In an axial piston pump, a shoe links each piston's ball to a flat hardened steel plate and slides on it at 6 m/s. The ball's centre is the datum.

- Ball: 12 mm, hardened steel, with a 2.5 mm hole that supplies oil at cylinder pressure. The shoe swivels 15 degrees on it.
- Plate: its face lies 10 mm from the ball's centre.
- Thrust: 4.93 kN square to the plate at 210 bar, from a 17 mm piston. The oil should carry most of it.
- Suction stroke: a pull of up to 50 N must not part shoe and ball.
- A hold-down ring with 19 mm holes lies between 2.45 and 6.45 mm from the ball's centre, on the plate's side. It must be able to push the shoe toward the plate, and the shoe wanders 1.3 mm in its hole.
- Neighbouring shoes: centres at least 22.9 mm apart.

Yearly need: 13,500.

Bronze CuAl10 runs well on hardened steel and is ductile enough to close over a ball. The shoe is turned, its socket is milled and lapped, and its skirt is swaged over the ball.

The sole is 22 mm across, which leaves 0.9 mm to the next shoe. A 12 mm pocket, fed through a 1.5 mm hole, spreads the oil. With pressure falling across the land, the oil acts on π(11² − 6²) / (2 ln(11/6)) = 220 mm². That is 4.63 kN at 210 bar, or 94 % of the thrust; the land carries the rest.

The neck is 15.5 mm, so it has 1.75 mm of room all round in the ring's hole. The ring bears on the 3.5 mm thick flange.

The socket's radius is 6.02 mm. The skirt reaches 3 mm past the ball's centre, where its mouth has closed to 10.4 mm and holds the 12 mm ball.

CAD program (build123d, mm):

```python
"""Shoe. As swaged over the piston's ball, whose centre is the origin."""

import math
from build123d import *

BALL_R = 6
SOCKET_PLAY = 0.02
SHOE_D, SHOE_NECK, SOLE, SHOE_T, SHOE_LIP, SHOE_POCKET = 22, 15.5, 10, 3.5, 3, 12


def section(points):
    """The half section (r, z) of a round piece; a third number is the radius of the arc that ends there."""
    with BuildSketch(Plane.XZ) as half:
        with BuildLine():
            for a, b in zip(points, points[1:] + points[:1]):
                RadiusArc(a[:2], b[:2], b[2]) if len(b) > 2 else Line(a[:2], b[:2])
        make_face()
    return half.sketch.face()


def holes(face, places, *steps):
    """Stepped holes into a face; a step is (diameter, depth)."""
    with Locations(face), Locations(*places):
        add(stepped_tool(steps), mode=Mode.SUBTRACT)


def stepped_tool(steps):
    tops = [0] + [depth for _, depth in steps]
    side = [(d / 2, -z) for (d, depth), top in zip(steps, tops) for z in (top, depth)]
    return Solid.revolve(section([(0, 0), *side, (0, -tops[-1])]), 360, Axis.Z)


def on_ball(radius, z):
    return math.sqrt(radius**2 - z**2), z


SHOE_OUTLINE = [(SHOE_NECK / 2, 1), (SHOE_NECK / 2, SOLE - SHOE_T), (SHOE_D / 2, SOLE - SHOE_T), (SHOE_D / 2, SOLE)]
SHOE_POCKET_DEPTH, SHOE_HOLE, CUP_R = 0.6, 1.5, BALL_R + SOCKET_PLAY
skirt = [(*on_ball(CUP_R, -SHOE_LIP), CUP_R), (BALL_R + 0.4, -SHOE_LIP)]

with BuildPart() as shoe:
    revolve(section([(0, CUP_R), *skirt, *SHOE_OUTLINE, (0, SOLE)]), Axis.Z)
    holes(Plane.XY.offset(SOLE), [(0, 0)], (SHOE_POCKET, SHOE_POCKET_DEPTH), (SHOE_HOLE, SOLE))

result = shoe.part
```
